We need a carrier for a drone's flight controller, which is 40 x 54 x 15 mm, weighs 56 g and lies on a foam pad of 36 x 50 x 3 mm. It rests on four M3 standoffs at the corners of a 72 mm square, above a power board with live 44.4 V parts; the lid of the housing is 23 mm above the standoffs' tops. A landing at 4 g is the worst load, and the air inside is dusty.

Height is the tight dimension. Of the 23 mm, controller and pad take 18, so a 2 mm tray leaves 3 mm under the lid.

The load is only 0.056 kg x 9.81 x 4 = 2.2 N, which 2 mm phenolic laminate carries easily. The laminate also insulates, so a tray that shifts or a lead that chafes can't short the live board below. It is routed from sheet, with 3.4 mm holes on the 72 mm square.

The middle is 54 mm wide, which gives the 40 mm controller a margin of 7 mm on each side. Only the ends need to reach the standoffs: there two bars with round ends, 10 mm wide and 82 mm long, run out to the screws. The inside corners between bars and middle have 8 mm radii, which suit the cutter and keep cracks from starting.

CAD program (CadQuery, mm):

```python
"""Controller tray."""

import cadquery as cq

CLEAR = {2.5: 2.9, 3: 3.4, 4: 4.5}
WALL_T = 2
POWER_SCREWS = (72, 72)
TRAY_W = 54
TRAY_EAR = 10
SIGNS = (1, -1)


def make_controller_tray():
    across, along = POWER_SCREWS
    ears = (
        cq.Workplane("XY")
        .pushPoints([(0, s * along / 2) for s in SIGNS])
        .slot2D(across + TRAY_EAR, TRAY_EAR)
        .extrude(WALL_T)
    )
    return (
        cq.Workplane("XY")
        .rect(TRAY_W, along)
        .extrude(WALL_T)
        .union(ears)
        # inner corners where the ears meet the tray
        .edges("|Z")
        .filter(lambda e: abs(e.Center().x) < TRAY_W / 2 + 1)
        .fillet(8)
        .faces(">Z")
        .workplane(origin=(0, 0, 0))
        .rarray(across, along, 2, 2)
        .hole(CLEAR[3])
    )


result = make_controller_tray()
```
